- Carries a motor encoder's spindle, lamp and board, and comes off with them as a unit. Inside a sealed cover, up to 100 °C.
- Datum: the motor's rear face and axis, rearward positive, mm.
- Motor: pilot bore 46 H7, 3.5 deep; four M3 threads on a 61 circle at 45°.
- Two bearings 10 × 19 × 5, at 5 to 10 and 11 to 16, with a wave washer between. The rear one is bonded and fixes the spindle.
- The spindle's head, 18 across, enters from the front.
- Code disc 38 across, underside at 20.5; its hub's flange, 24 across, starts at 19.
- Board 54 across, underside at 23, three M2.5 screws at radius 23. It must fit only one way.
- Lamp 5.4 across, foot at 13.5, radius 16.5, at 180°; two leads leave outward.
- A grommet begins 35 from the axis at 0°.
- 50,000 a year.

The disc is read across a small gap, so the bearing seat, pilot and mounting face must be true to each other. I cast the base in A380 and turn those three in one chucking.

The flange is 68 mm across, which leaves 1 mm to the grommet, and 3.5 mm thick. A hub 25 mm across holds both bearings in one straight bore of 19.03 mm: the rear ring is bonded against a shoulder, and the front ring slides under its spring. The wall round them is about 3 mm. The hub ends at 18, 1 mm below the disc hub's flange.

Three posts carry the board, milled level at 23. They stand at 90°, 215° and 320°, uneven so that the board can't be turned round or over. With the last post at 325° the board would still fit upside down, because two of the posts would lie evenly about the one at 90°. At 320° the holes of a board turned over miss the threads by over 0.5 mm, more than the screws' play. I ask the board's designer for holes at the same three angles. Their tops are 6 mm across, and they pass the disc's edge with about 0.9 mm to spare. A boss holds the lamp in a 5.5 mm bore, with a slot through which its leads leave.

The model, in CadQuery:

```python
"""Encoder base. z runs rearward along the motor's axis, and the motor's rear face, the brief's zero, lies at z = 127."""

import math
import cadquery as cq

BACK_Z = 127
STOCK = 0.5  # left on the castings where they are machined
LEAD_IN = 0.5
TAP_DEPTH = {2.5: 6.5, 3: 8.5, 4: 9.5, 5: 13}  # full thread by screw size
TAP_DRILL = {2.5: 2.05, 3: 2.5, 4: 3.3, 5: 4.2}
TAP_RUN_OUT = 2.5
PILOT_D = 45.96
PILOT_H = 3
BASE_D, BASE_T, BASE_CIRCLE, BASE_HOLE = 68, 3.5, 61, 3.4
BASE_HUB_D, BASE_HUB_Z, BASE_SHOULDER_D = 25, 145, 16.5
SMALL_BEARING = (10, 19, 5, 12.9)  # 6800
SMALL_SPRING = (18.6, 15.3, 0.25, 1)
SMALL_SEAT_D = SMALL_BEARING[1] + 0.03  # one outer ring is bonded in it, the other slides
SMALL_BEARING_Z = 132
SMALL_SPRING_Z = SMALL_BEARING_Z + SMALL_BEARING[2]
SECOND_BEARING_Z = SMALL_SPRING_Z + SMALL_SPRING[3]
HUB_Z = SECOND_BEARING_Z + SMALL_BEARING[2]
TRACK_R = 16.5
LAMP_BORE = 5.5
LAMP_Z = 140.5
LAMP_SLOT = 2.6
POST_R, POST_ANGLES, POST_D = 23, (90, 215, 320), 6  # uneven, so the board can't be turned round or over
BOARD_Z = 150
LAMP_ANGLE = 180


def tan(degrees):
    return math.tan(math.radians(degrees))


def polar(radius, degrees):
    return radius * math.cos(math.radians(degrees)), radius * math.sin(math.radians(degrees))


def pattern(circle, start, count=4):
    return [polar(circle / 2, start + 360 * k / count) for k in range(count)]


BASE_SPOTS = pattern(BASE_CIRCLE, 45)
POST_SPOTS = [polar(POST_R, angle) for angle in POST_ANGLES]


def level(z):
    return cq.Workplane("XY", origin=(0, 0, z))


def section(points):
    """A half section to revolve about z, from corners (radius, z) or (radius, z, fillet)."""
    corners = [p[:2] for p in points]
    half = cq.Sketch().polygon(corners + corners[:1])
    for r, z, radius in [p for p in points if len(p) == 3]:
        half = half.reset().vertices(cq.selectors.NearestToPointSelector((r, z, 0))).fillet(radius)
    return cq.Workplane("XZ").placeSketch(half.reset())


def turned(points):
    return section(points).revolve(360, (0, 0, 0), (0, 1, 0))


def cone(d, depth, draft):
    """A boss or core pin that starts d wide on z = 0 and narrows toward +z."""
    return cq.Solid.makeCone(d / 2, d / 2 - depth * tan(draft), depth)


def tapped_hole(size):
    """A blind tapped hole below z = 0: the thread at its major diameter, then the tap drill's run-out and point."""
    thread, drill, r = TAP_DEPTH[size], TAP_DEPTH[size] + TAP_RUN_OUT, TAP_DRILL[size] / 2
    return turned([(0, 0), (size / 2, 0), (size / 2, -thread), (r, -thread), (r, -drill), (0, -drill - r * tan(20))]).val()


def facing_rear(shape, spots, z):
    return level(z).pushPoints(spots).eachpoint(lambda loc: shape.moved(loc), True)


LAMP_SPOT = polar(TRACK_R, LAMP_ANGLE)
BASE_TOP_Z = BACK_Z + BASE_T


def base_casting():
    """The encoder's base as it leaves the die."""
    face, pilot, seat = BACK_Z - STOCK, PILOT_D / 2, SMALL_BEARING[1] / 2 - STOCK
    casting = turned([
        (seat + 0.2, face + 1), (pilot - 3.6, face + 1, 0.8), (pilot - 3.2, BACK_Z - PILOT_H - STOCK), (pilot + STOCK - 0.1, BACK_Z - PILOT_H - STOCK),
        (pilot + STOCK + 0.1, face), (BASE_D / 2, face), (BASE_D / 2 - 0.2, BASE_TOP_Z), (BASE_HUB_D / 2 + 0.5, BASE_TOP_Z, 1.5), (BASE_HUB_D / 2, BASE_HUB_Z),
        (BASE_SHOULDER_D / 2 + 0.2, BASE_HUB_Z), (BASE_SHOULDER_D / 2, HUB_Z - STOCK), (seat - 0.4, HUB_Z - STOCK),
    ])
    casting = casting.union(facing_rear(cone(POST_D + 1.2, BOARD_Z + STOCK - BASE_TOP_Z, 1.7), POST_SPOTS, BASE_TOP_Z))
    casting = casting.union(facing_rear(cone(9.8, BASE_HUB_Z - BASE_TOP_Z, 2), [LAMP_SPOT], BASE_TOP_Z))
    # a slot lets the lamp's leads out
    slot = (
        level(BASE_HUB_Z)
        .center(*polar(TRACK_R + 2.4, LAMP_ANGLE))
        .slot2D(9, LAMP_SLOT + 0.9)
        .extrude(BASE_TOP_Z - BASE_HUB_Z, taper=2)
    )
    return casting.cut(slot)


BASE_PILOT_CUT = [(PILOT_D / 2 - LEAD_IN, BACK_Z - PILOT_H), (PILOT_D / 2, BACK_Z - PILOT_H + LEAD_IN), (PILOT_D / 2, BACK_Z)]
BASE_SEAT_CUT = [(SMALL_SEAT_D / 2 + LEAD_IN, BACK_Z + STOCK), (SMALL_SEAT_D / 2, BACK_Z + STOCK + LEAD_IN), (SMALL_SEAT_D / 2, HUB_Z)]

before = BACK_Z - 2 * PILOT_H
base = (
    base_casting()
    .cut(turned([(0, before), (BASE_D, before), (BASE_D, BACK_Z), *BASE_PILOT_CUT[::-1], (BASE_SEAT_CUT[0][0], BACK_Z - PILOT_H), *BASE_SEAT_CUT, (0, HUB_Z)]))
    .cut(level(BOARD_Z).circle(BASE_D / 2).extrude(2 * STOCK))
    .cut(facing_rear(tapped_hole(2.5), POST_SPOTS, BOARD_Z))
    .cut(level(BASE_TOP_Z).pushPoints(BASE_SPOTS).circle(BASE_HOLE / 2).extrude(-BASE_T))
    .cut(level(BASE_HUB_Z).pushPoints([LAMP_SPOT]).circle(LAMP_BORE / 2).extrude(LAMP_Z - BASE_HUB_Z))
)

result = base
```
